A toothed belt needs its driving gearhead held square and pulled tight. Measure from the gearhead's axis, with x toward the driven pulley. The gearhead stands above, output down, with a 50 mm pilot and M5 threads on a 70 mm circle at 45°; a 40 mm belt pulley hangs below. The support is four flats at one height, each with an M6 thread, at (±20, ±40). Each flat is 13 mm wide and starts 33 mm from the x axis. Two fixed lugs have their near faces at x = −39 and let M4 screws through at y = ±50, 4 mm above the flats. The belt pulls forward with up to 1.4 kN, preload included, and its tension needs 3 mm of adjustment either way. Yearly need: 600.

I need a stiff flat piece that slides 3 mm each way and takes 1.4 kN. Mild steel S235, 7.94 mm thick, is cut to outline by laser; holes are finished and tapped afterwards, and the plate is zinc plated.

Thickness comes from the adjusting screws. They thread into the plate's rear edge, and an M4 thread in 7.94 mm leaves about 2 mm of steel above and below. If the two screws carry all the pull, each sees 700 N / 8.8 mm² = 80 MPa, which is modest.

Four slots, 6.6 mm wide, give the travel over the M6 screws. The plate is 96 mm wide at the front and widens to 110 mm at the rear, where ears reach the screws at y = ±50. The 50 mm hole centres the gearhead and lets the 40 mm pulley through already fitted. The gearhead's screws are countersunk from below, so nothing stands out toward the belt.

The part in FreeCAD (millimetres):

```python
"""Roll motor plate."""

import math
import FreeCAD as App
import Part
from FreeCAD import Vector

CLEAR = {5: 5.5, 6: 6.6}  # ISO 273 medium
PITCH = {4: 0.7}
PLATE = 7.94
SUNK_HEAD = {5: (11.2, 3)}
GEARHEAD = {"pilot": 50, "pcd": 70}
ROLL_STAGE = {"plate_x": (-35, 33), "plate_y": 48, "slots": (20, 40), "tension_y": 50}
PLATE_R = 2
SLOT_TRAVEL = 3
TENSION_TAP = 12


def polar(r, angle):
    return r * math.cos(math.radians(angle)), r * math.sin(math.radians(angle))


def bolt_circle(pcd, count, start=0):
    return [polar(pcd / 2, start + k * 360 / count) for k in range(count)]


def both_sides(points):
    return [(x, side * y) for x, y in points for side in (1, -1)]


def drill_depth(size, depth):
    return depth + 4 * PITCH[size]


def thread_hole(size, depth, point, way):
    """A blind thread at its major diameter, then the rest of the drilled hole; way points out of the hole."""
    core, deep = (size - PITCH[size]) / 2, drill_depth(size, depth)
    thread = Part.makeCylinder(size / 2, depth + 0.5, point + way * 0.5, way * -1)
    drill = Part.makeCylinder(core, deep, point, way * -1)
    tip = Part.makeCone(core, 0, 0.6 * core, point - way * deep, way * -1)
    return thread.multiFuse([drill, tip]).removeSplitter()


def slot(x, y, travel, width):
    """A slot along x through the plate, with its end centres at travel each way."""
    r = width / 2
    a, b = Vector(x - travel, y - r, 0), Vector(x + travel, y - r, 0)
    c, d = Vector(x + travel, y + r, 0), Vector(x - travel, y + r, 0)
    wire = Part.Wire([
        Part.LineSegment(a, b).toShape(),
        Part.Arc(b, Vector(x + travel + r, y, 0), c).toShape(),
        Part.LineSegment(c, d).toShape(),
        Part.Arc(d, Vector(x - travel - r, y, 0), a).toShape(),
    ])
    return Part.Face(wire).extrude(Vector(0, 0, PLATE))


def countersunk_hole(x, y, radius, sink_radius):
    """A through hole with a 90 degree countersink in the underside."""
    hole = Part.makeCylinder(radius, 2 * PLATE, Vector(x, y, 0))
    return hole.fuse(Part.makeCone(sink_radius, 0, sink_radius, Vector(x, y, 0)))


def motor_bolts(motor):
    return bolt_circle(motor["pcd"], 4, 45)


def plate_bolts(stage):
    return both_sides([(side * stage["slots"][0], stage["slots"][1]) for side in (-1, 1)])


def plate_outline(stage):
    """Half of a motor plate's outline, with ears for the tension screws beside it."""
    back, front = stage["plate_x"]
    ear = stage["tension_y"] + 5
    return [(front, stage["plate_y"]), (back + 30, stage["plate_y"]), (back + 23, ear), (back, ear)]


def tension_taps(stage):
    return [Vector(stage["plate_x"][0], side * stage["tension_y"], PLATE / 2) for side in (1, -1)]


def motor_plate(stage, motor):
    half = plate_outline(stage)
    points = [Vector(x, y, 0) for x, y in half + [(x, -y) for x, y in half[::-1]]]
    plate = Part.Face(Part.makePolygon(points + points[:1])).extrude(Vector(0, 0, PLATE))
    corners = [e for e in plate.Edges if e.BoundBox.ZLength > PLATE / 2]
    plate = plate.makeFillet(PLATE_R, corners)

    cuts = [Part.makeCylinder(motor["pilot"] / 2, PLATE)]
    cuts += [slot(x, y, SLOT_TRAVEL, CLEAR[6]) for x, y in plate_bolts(stage)]
    cuts += [thread_hole(4, TENSION_TAP, point, Vector(-1, 0, 0)) for point in tension_taps(stage)]
    for tool in cuts:
        plate = plate.cut(tool)
    return plate


plate = motor_plate(ROLL_STAGE, GEARHEAD)
for x, y in motor_bolts(GEARHEAD):
    plate = plate.cut(countersunk_hole(x, y, CLEAR[5] / 2, SUNK_HEAD[5][0] / 2))

result = plate.removeSplitter()
Part.show(result)
```
